Steering links on our 1:18 truck need an eye at each end that holds a steel ball and grips the link's rod. Datum: the ball's centre, y along the rod, z along the ball's screw.

The ball is 5.4 mm in diameter. The arm it is screwed to and the screw's head lie at z = -2.5 and 2.5; the arm's end is rounded to a 2.5 mm radius. The rod is threaded M2 and starts at y = 6. As the wheel rises and falls, the link rocks up to 15 degrees from square.

Pull and push reach 20 N when a wheel is knocked. Mud and frost are normal. Owners should be able to press the ball out and in again. Three links a truck makes 180,000 eyes a year.

An eye that snaps over a ball has to stretch and recover, so it is moulded in plain nylon and stripped off its ball-shaped core. A slide forms the hole for the rod.

The ring is 7.8 mm across and 2.2 mm thick. Tilted 15 degrees, its edge reaches z = 2.07, so 0.4 mm stays free to the arm. The socket is 5.44 mm, and its mouth narrows to about 5.17 mm; the ball snaps past 0.23 mm, helped by a flared lead-in on both faces. The wall around the ball is 1.2 mm. At 20 N its two sides carry about 4 N/mm².

The shank is 4.2 mm in diameter, and a cone joins it to the ring. Its 1.6 mm hole lets the M2 rod cut its own thread, with 5 mm of grip from y = 6 to the end at y = 11.

CAD program (OpenSCAD, mm):

```openscad
// Rod end.

$fn = 96;

SIDES = [1, -1];
BALL_D = 5.4;
ROD_IN = 6;
eps = 0.01;

module end() {
    difference() {
        cylinder(r = 3.9, h = 2.2, center = true);
        sphere(r = BALL_D / 2 + 0.02);

        for (side = SIDES)  // lead-ins of the lips, which snap over the ball
            rotate_extrude()
                polygon([
                    [0, side * 0.8],
                    [BALL_D / 2 - 0.2, side * 0.8],
                    [BALL_D / 2 + 0.3 + eps * 0.5 / 0.3, side * (1.1 + eps)],
                    [0, side * (1.1 + eps)],
                ]);
    }
}

// the shank, with its neck and its bore
module shank() {
    rotate([-90, 0, 0])
        rotate_extrude()
            polygon([
                [0, 3.4],
                [1, 3.4],
                [2.1, ROD_IN - 0.5],
                [2.1, ROD_IN + 5],
                [0.8, ROD_IN + 5],
                [0.8, ROD_IN - 0.7],
                [0, ROD_IN - 0.7],
            ]);
}

union() {
    end();
    shank();
}
```
